A carton gripper hangs its suction beam from two side walls under a top plate. This is the rear wall. Depths run down from the plate's underside, x from its middle, in mm.

- Top plate: M8 threads at x ±27, ±81, ±135 and ±400, in a line 25 inside the wall's outer face.
- Cross ties of 30 × 30, at x ±438 and depths of 189 and 462, each with an M8 thread in its end; they meet the wall's inner face.
- Neighbouring cartons may stand as high as the cups' lips, at depth 552. The wall stays above them.
- Pull or push on the wall: 2.9 kN in work and 8 kN in an emergency stop, mostly within the six middle screws.
- The lighter it is, the more cartons the robot lifts.
- One per robot, 300 robots a year.

One sheet with one bend makes both wall and fixing lip: 4 mm 5052-H32, which bends well at a 6 mm inside radius. Laser cutting needs no tool at 300 a year.

The wall is 916 mm long, just past the end ties, and 528 mm deep, so it ends 24 mm above the cups' lips.

The lip is the weak place. The load pulls at the wall, while the screws hold 25 mm inside. Six screws at 54 mm share about 324 mm of lip. From the wall's middle to the edge of the screw heads is 16.5 mm, so an emergency stop gives 8,000 × 16.5/(324 × 4²/6) = 153 MPa, against a yield of 193. With only two screws there, the same load would be borne by a third of that width.

Six windows take out about 42% of the wall's area and 2.2 kg. Strips stay along the top, between the windows and round the tie holes, where the load passes.

The model, in CadQuery:

```python
"""Rear cheek."""

import cadquery as cq


def both(*spots):
    """The spots and their mirror images in the first coordinate."""
    return [(side * u, v) for u, v in spots for side in (1, -1)]


BEND = 1.5  # inside radius of bent sheet, in thicknesses
FRAME_L, FRAME_W, FRAME_H, CHEEK_T, CHEEK_LIP = 916, 280, 528, 4, 44
FRAME_WINDOWS = [(-345, -27, 58, 200, 35), (82, 247, 40, 70, 14), (85, 410, 140, 210, 24), (-440, -394, 100, 158, 6), (-364, 364, 275, 455, 30), (-130, -118, 26, 52, 5)]
CHEEK_HOLE = (-8, 30)
LIP_EDGE, LIP_PITCH = 25, 54  # near the middle the cheeks' lips carry the cartons, so there the screws stand close
FRAME_SCREWS = [(x, LIP_EDGE - FRAME_W / 2) for x in (-400, *((k - 2.5) * LIP_PITCH for k in range(6)), 400)]
TIES = both((438, 462), (438, 189))  # the lower pair carries the suction beam


def angle_section(y_edge, y_outer, z_top, z_edge, thickness, x):
    """Section of a sheet with one bend: a level leg from y_edge, and a leg that hangs down at y_outer."""
    y_inner = y_outer + thickness
    r_outer = (BEND + 1) * thickness
    y_bend, z_bend = y_outer + r_outer, z_top - r_outer
    return (
        cq.Workplane("YZ", origin=(x, 0, 0))
        .moveTo(y_edge, z_top)
        .lineTo(y_bend, z_top)
        .tangentArcPoint((y_outer, z_bend), relative=False)
        .lineTo(y_outer, z_edge)
        .lineTo(y_inner, z_edge)
        .lineTo(y_inner, z_bend)
        .tangentArcPoint((y_bend, z_top - thickness), relative=False)
        .lineTo(y_edge, z_top - thickness)
        .close()
    )


cheek = angle_section(CHEEK_LIP - FRAME_W / 2, -FRAME_W / 2, 0, -FRAME_H, CHEEK_T, -FRAME_L / 2).extrude(FRAME_L)

outer_face = cq.Plane.named("XZ", origin=(0, -FRAME_W / 2, 0))
for x0, x1, top, bottom, radius in FRAME_WINDOWS:
    window = (
        cq.Workplane(outer_face)
        .center((x0 + x1) / 2, -(top + bottom) / 2)
        .rect(x1 - x0, bottom - top)
        .extrude(-CHEEK_T)
        .edges("|Y")
        .fillet(radius)
    )
    cheek = cheek.cut(window)

lip_holes = cq.Workplane("XY").pushPoints(FRAME_SCREWS).circle(9 / 2).extrude(-CHEEK_T)
face_holes = (
    cq.Workplane(outer_face)
    .pushPoints([(x, -z) for x, z in (*TIES, CHEEK_HOLE)])
    .circle(9 / 2)
    .extrude(-CHEEK_T)
)

result = cheek.cut(lip_holes).cut(face_holes)
```
